- A screw thread on the left drum of a floating robot pushes it through water and over silt. This part is one thread from the drum's middle to one end; two threads run side by side on each half. 480 a year.
- Datum: drum axis, at mid-length.
- Shell: 1 mm welded aluminium, 110 mm across up to 120 mm from the middle. It then curves down on a 385 mm radius to 83 mm at 221 mm.
- Seen from the stern, the drum turns anticlockwise to go ahead, at 190 rpm. Aim for 25 m/min before slip.
- The hull's side stands 70 mm from the axis.
- Load: 280 N of thrust at peak torque, carried by at least three crossings on the ground, so 93 N on one edge over 30 mm.
- Grit, sewage, and rags that must not catch.

Anticlockwise and ahead means a left-handed thread. A lead of 136 mm gives 190 × 0.136 = 25.8 m/min.

The flight is 5052 strip, 10 × 2 mm, wound on edge: the alloy bends and welds well, and little is wasted. The model takes the 2 mm along the drum's axis, so square to its faces it is only 1.8 to 1.9 mm thick. Wind the flight from full 2 mm strip, on which the stress below rests. Ten millimetres brings the drum to 130 mm, 5 mm clear of the hull. At the root, 93 N × 10 mm on 20 mm³ is 47 MPa, low enough for metal softened by welding.

The first 320 degrees have one radius, with 0.1 mm of fit on the cylinder. Four bends of 60 degrees, each tighter than the last, follow the taper. Together they cover 212 mm of length.

Over about the last 30 degrees a flat cut brings the height down from 10 to 2 mm, so rags slide off the end.

The part in CadQuery (millimetres):

```python
"""Left flight."""

import cadquery as cq

CORE_D = 110
FLIGHT_D = 130
LEAD = 136
FLIGHT_H = (FLIGHT_D - CORE_D) / 2
FLIGHT_T, FLIGHT_TOE, WELD_GAP = 2, 2, 0.1  # the strip's thickness along the drum's axis, the height that it runs out to, and its fit on the shell
FLIGHT_BENDS = [(320, (CORE_D + FLIGHT_H) / 2 + WELD_GAP), (60, 58.8), (60, 57.4), (60, 54.5), (60, 50.6)]  # angle and radius, from the middle down the taper


def flight_coils(hand):
    """Where each bend of a flight begins, and last where the flight ends: the origin is the bend's centre, and x points at the strip."""
    places = [cq.Location()]
    for (angle, radius), (_, following) in zip(FLIGHT_BENDS, [*FLIGHT_BENDS[1:], FLIGHT_BENDS[-1]]):
        turn = cq.Location((0, 0, 0), (0, 0, 1), hand * angle)
        places.append(places[-1] * turn * cq.Location((radius - following, 0, LEAD * angle / 360)))
    return places


def flight_toe(hand):
    """The plane in which a flight runs out, so that rags slide off it."""
    return flight_coils(hand)[-1] * cq.Location((FLIGHT_BENDS[-1][1] - FLIGHT_H / 2 + FLIGHT_TOE, 0, 0))


hand = -1

strip = cq.Workplane()
for place, (angle, radius) in zip(flight_coils(hand), FLIGHT_BENDS):
    helix = cq.Wire.makeHelix(LEAD, LEAD * angle / 360, radius, lefthand=hand < 0)
    bend = cq.Workplane("XZ").center(radius, 0).rect(FLIGHT_H, FLIGHT_T).sweep(helix, isFrenet=True)
    strip = strip.union(cq.Workplane(obj=bend.val().moved(place)))

toe = cq.Workplane("XY").box(FLIGHT_H, CORE_D, LEAD / 4, centered=(False, True, True))
strip = strip.cut(cq.Workplane(obj=toe.val().moved(flight_toe(hand))))

result = strip
```
